Please design one of six equal pieces that together form the front ring of a large wall clock; 18,000 a year. The ring should show bare timber.

Take the front edge of the clock's drum as the datum. The drum is 12 mm thick, 336 mm inside radius and 348 outside, and its girth varies by a few millimetres. The ring is glued to it. Blocks inside the drum, from radius 325.5 outwards, start 6 mm behind the datum.

The ring also holds the glass: radius 324, its front face 1.4 mm behind the datum, with a foam strip between at radius 319 to 322. The glass stands on 1.5 mm rubber blocks and needs at least 5 mm of cover. The clear opening must be at least 600 mm.

A 0.8 mm plate covers each joint of the ring. It is held by three 1.6 x 10 nails at radius 333, 6.3° apart, and no nail may stand in a joint.

Pine, routed from board with the grain along the chord. A sixth of the ring fits a strip about 72 mm wide, and the grain runs at most 30° off the curve.

The front is 6 mm thick, from radius 318 to 348, so it covers the drum's edge and laps the glass by 6 mm. The clear opening is 636 mm.

Behind it a tongue, 6 mm deep, runs from radius 325.5 to 335.8. Its outer face centres the ring in the drum with 0.2 mm to spare. Its inner face leaves 1.5 mm round the glass for the rubber blocks.

The arc sweeps 59.8°, not 60°. The gap of about 1.2 mm at each joint takes up the drum's varying girth and lies under the plate.

The 1.1 mm nail pilots sit at +20.55°, +26.85° and -26.85°. This puts each joint midway between two nails, about 18 mm from either.

CAD program (FreeCAD, mm):

```python
"""Bezel arc."""

import FreeCAD as App
import Part
from FreeCAD import Vector
from math import cos, radians, sin

PLIES = 4
PLY_T = 3
DRUM_R = 348
DRUM_T = PLIES * PLY_T
DRUM_IN = DRUM_R - DRUM_T
ARCS, BEZEL_IN, BEZEL_T = 6, 318, 6
ARC_SWEEP = 360 / ARCS - 0.2  # a gap under each plate takes up the drum's girth
TONGUE_IN, TONGUE_OUT, TONGUE_H = 325.5, DRUM_IN - 0.2, 6
STUD_R = 333
STUD_STEP = 6.3
STUD_ANGLES = (-STUD_STEP, 0, STUD_STEP)
ARC_TURN = (360 / ARCS + STUD_STEP) / 2  # the arcs meet beside the middle stud, so that no nail stands in a joint
ARC_HOLES, NAIL_PILOT = [(a - ARC_TURN + 180 / ARCS) % (360 / ARCS) - 180 / ARCS for a in STUD_ANGLES], 1.1


def polar(r, angle, z=0):
    return Vector(r * cos(radians(angle)), r * sin(radians(angle)), z)


profile = [(BEZEL_IN, 0), (TONGUE_IN, 0), (TONGUE_IN, -TONGUE_H), (TONGUE_OUT, -TONGUE_H), (TONGUE_OUT, 0),
           (DRUM_R, 0), (DRUM_R, BEZEL_T), (BEZEL_IN, BEZEL_T)]
arc = Part.Face(Part.makePolygon([Vector(x, 0, z) for x, z in profile + profile[:1]]))
arc = arc.revolve(Vector(0, 0, 0), Vector(0, 0, 1), ARC_SWEEP)
arc.rotate(Vector(0, 0, 0), Vector(0, 0, 1), -ARC_SWEEP / 2)

nail_holes = [
    Part.makeCylinder(NAIL_PILOT / 2, TONGUE_H + BEZEL_T + 2, polar(STUD_R, a, -TONGUE_H - 1))
    for a in ARC_HOLES
]

result = arc.cut(nail_holes)
Part.show(result)
```
